Under the loading place of a laboratory analyser lies a shallow sheet-steel well. Its back edge is screwed to a bulkhead, but its front reaches about 260 mm forward with nothing beneath it. Design the support that holds up the front.

Take the top of the machine's floor plate as datum. The well's flat underside is 155 mm above it. The floor has two M4 threads, 22 mm apart across the machine, centred on the well's width and 48.5 mm behind its front edge. The support is fitted first; the well is then slid in from the front and simply rests on it.

Allow for a user leaning on the well: 100 N, which may bear on the support's front edge alone. Buffer or water may run down onto the part. We build 500 machines a year with one support in each.

The well needs a prop under its front, 155 mm tall, that can be screwed down before the well goes in. I fold it from 2.28 mm DC01 steel as a Z, 40 mm wide, and zinc-plate it against spills.

The top flange points forward, toward the unsupported edge. The 26 mm foot points back, so nothing stands over its two screws and a driver reaches them straight from above. The top is plain, because the well only rests there.

The worst case is 100 N on the front edge of the top flange. That is 24.6 mm ahead of the line where the foot lies flat on the floor. The bending stress there is 100 x 24.6 / (40 x 2.28² / 6) = 71 MPa, about half of the 140 MPa at which this steel may start to yield.

CAD program (CadQuery, mm):

```python
"""Well leg."""

import cadquery as cq

FRAME = 2.28
SKIRT = 60
WELL_Z = 215
WIDTH = 40
HEIGHT = WELL_Z - SKIRT

inside_bends = (cq.selectors.NearestToPointSelector((0, 0, HEIGHT - FRAME))
                + cq.selectors.NearestToPointSelector((FRAME, 0, FRAME)))
outside_bends = (cq.selectors.NearestToPointSelector((FRAME, 0, HEIGHT))
                 + cq.selectors.NearestToPointSelector((0, 0, 0)))

leg = (
    cq.Workplane("XZ")
    .polyline([
        (-20, HEIGHT - FRAME), (0, HEIGHT - FRAME), (0, 0), (26, 0),
        (26, FRAME), (FRAME, FRAME), (FRAME, HEIGHT), (-20, HEIGHT),
    ])
    .close()
    .extrude(WIDTH / 2, both=True)
    .edges(inside_bends).fillet(FRAME)
    .edges(outside_bends).fillet(2 * FRAME)
)

# Clearance holes for these screws.
leg_screws = (
    cq.Workplane("XY")
    .pushPoints([(16, -11), (16, 11)])
    .circle(4.5 / 2)
    .extrude(FRAME)
)

result = leg.cut(leg_screws)
```
